At the foot of a drone's leg, a level skid has to be joined square to the leg, which leans 26.5° from plumb. Datum: the skid's axis, with heights up the leg.
- The skid is a 12 mm tube, 420 mm long, which passes through and is bonded at its middle.
- The leg is a 25 x 23 mm tube that ends at height 10. Its outside should run on smoothly into this part.
- A 5 mm metal sleeve, with a bolt in it, crosses leg and part at height 18, square to the skid.
- In the worst landing 105 N acts upward, up to 204 mm along the skid.
- It lands in wet grass and on stones, and should be light.
- 600 are needed each year, all alike.

Two crossing round shapes with a hollow inside waste much metal when milled. At 600 identical pieces a year a simple mould is reasonable, so this is glass-filled nylon, PA6-GF30, which also can't rust. The mould parts along the skid, with a slide for the neck.

The worst landing puts 105 × 0.204 = 21.4 N m on the neck. As the leg leans, 21.4 × cos 26.5° = 19.2 N m of this bends the neck, and 21.4 × sin 26.5° = 9.5 N m twists it. A spigot 40 mm long and 22.8 across is bonded inside the leg to carry both; the twist shears the bond by only 0.3 MPa. At its shoulder the hollow is about 18.3 mm wide, which gives 28 MPa of bending and 7 MPa of shear, together some 31 MPa. The sleeve's hole lies on the neutral axis of that bending. It is drilled in a jig after moulding.

Below the leg the outside stays 25 mm across and ends in a ball. A cross boss, 32 mm long and 17.5 across at its middle, holds the skid. Its outside has 1° of draft. The bore is 12.05 mm at the middle and opens by 0.5° each way, which also leaves room for glue. The hollow has 0.5° too.

The model, in OpenSCAD:

```openscad
// Skid tee.

$fn = 96;
eps = 0.01;

TUBE_D = 25;
SPIGOT_D = 22.8;
SPIGOT_EDGE = 0.6;
TEE_NECK = 10;
TEE_BOLT_UP = 18;
TEE_BOSS_D = 17.5;
TEE_L = 32;
DRAFT = 1;
TEE_SPIGOT_L = 40;  // bonded in the leg, for the 21 N m of a landing on one end of the skid
TEE_CORE_D = 19;
SLEEVE_HOLE = 5.1;
TEE_PLAY = 0.05;  // play at the middle of the glued bore
CORE_DRAFT = 0.5;  // draft of the hollows
SKID_D = 12;

// Quarter circle from the bottom of the axis out to [r, 0].
function ball_arc(r) = [for (a = [-90:3:0]) r * [cos(a), sin(a)]];

// Round bar along y, of radius r at the middle, narrowing to both ends by draft.
module drafted_bar(r, length, draft) {
    end_r = r - length / 2 * tan(draft);
    rotate([90, 0, 0])
        rotate_extrude()
            polygon([
                [0, -length / 2], [end_r, -length / 2], [r, 0],
                [end_r, length / 2], [0, length / 2]
            ]);
}

// The hollow of the tee's neck, up to top.
module tee_core(top) {
    r = TEE_CORE_D / 2 - (TEE_NECK + TEE_SPIGOT_L) * tan(CORE_DRAFT);
    rotate_extrude()
        polygon(concat(
            ball_arc(r),
            [[r + top * tan(CORE_DRAFT), top], [0, top]]
        ));
}

module tee_outside() {
    ball = TUBE_D / 2;
    r = SPIGOT_D / 2;
    top = TEE_NECK + TEE_SPIGOT_L;
    rotate_extrude()
        polygon(concat(
            ball_arc(ball),
            [
                [ball, TEE_NECK], [r, TEE_NECK], [r, top - SPIGOT_EDGE],
                [r - SPIGOT_EDGE, top], [0, top]
            ]
        ));
    drafted_bar(TEE_BOSS_D / 2, TEE_L, DRAFT);
}

module tee_bore() {
    drafted_bar((SKID_D + TEE_PLAY) / 2, TEE_L + 2 * eps, -CORE_DRAFT);
}

difference() {
    tee_outside();
    tee_core(TEE_NECK + TEE_SPIGOT_L + eps);
    tee_bore();
    translate([0, 0, TEE_BOLT_UP])
        rotate([0, 90, 0])
            cylinder(d = SLEEVE_HOLE, h = TUBE_D + 2, center = true);
}
```
